- Joins a round work table to the upright spindle that turns it.
- Datum: the spindle's axis and its shoulder. Above the shoulder the nose is 13.96 mm in diameter and 22.5 mm long, with a 4 mm cross hole 17.5 mm up.
- Table disc: 7.94 mm thick, underside level with the shoulder, 24 mm bore, four M5 threads on a 44 mm circle.
- A fixed plate lies 2.1 mm below the disc. A fixture plate covers the middle at 23.8 mm, carried on bars whose inner sides are 57 mm from the axis.
- Torque 5 N m, 6 N m at peak, at 25 rpm. A 10 kg part may sit 182 mm off the axis, which tilts the table with 18 N m.
- Resin may drip on it. 60 a year.

There are only 2.1 mm under the disc, too little for a flange or screw heads, so the flange lies on top and the disc hangs from it. The hub is turned from 6061 aluminium and anodised.

Its 23.94 mm body passes through the disc and centres it. The flange is 60 mm across and 4 mm thick, with four clearance holes for M5. Under the 18 N m tilt it levers on its rim, about 45 mm from the far pair of screws, which puts 200 N on each.

The 14 mm bore runs the full 22.5 mm of the nose. The tilt presses on it with about 6 × 18 000 / (14 × 22.5²) = 15 MPa, which aluminium takes easily. A 4 mm cross pin drives the hub and fixes its height; at 6 N m it sees 6000 / 14 = 430 N at each side. The top stays 1.3 mm below the fixture plate.

The part in CadQuery (millimetres):

```python
"""Table hub."""

import cadquery as cq

CLEAR = {3: 3.4, 4: 4.5, 5: 5.5, 6: 6.6, 8: 9}
LEAD_IN = 0.5
PLATE_T = 7.94
SPINDLE_END = -31
SPINDLE_NOSE = 14
SPINDLE_SHOULDER = -8.5
SPINDLE_PIN = -26
CROSS_PIN = 4
HUB_D, HUB_FLANGE, HUB_CIRCLE = 24, (60, 4), 44


def rod(d, z, edge):
    return (
        cq.Workplane("XY", origin=(0, 0, z[0]))
        .circle(d / 2)
        .extrude(z[1] - z[0])
        .faces("<Z or >Z")
        .edges()
        .chamfer(edge)
    )


top, flange = SPINDLE_SHOULDER - SPINDLE_END, PLATE_T + HUB_FLANGE[1]

cross_pin = (
    cq.Workplane("XZ", origin=(0, 0, SPINDLE_SHOULDER - SPINDLE_PIN))
    .circle(CROSS_PIN / 2)
    .extrude(HUB_D / 2, both=True)
)

result = (
    rod(HUB_D - 0.06, (0, top), LEAD_IN)
    .union(rod(HUB_FLANGE[0], (PLATE_T, flange), LEAD_IN))
    .copyWorkplane(cq.Workplane("XY", origin=(0, 0, top)))
    .hole(SPINDLE_NOSE)
    .faces("<Z")
    .edges(cq.selectors.RadiusNthSelector(0))
    .chamfer(LEAD_IN)
    .copyWorkplane(cq.Workplane("XY", origin=(0, 0, flange)))
    .polarArray(HUB_CIRCLE / 2, 45, 360, 4)
    .hole(CLEAR[5], HUB_FLANGE[1])
    .cut(cross_pin)
)
```
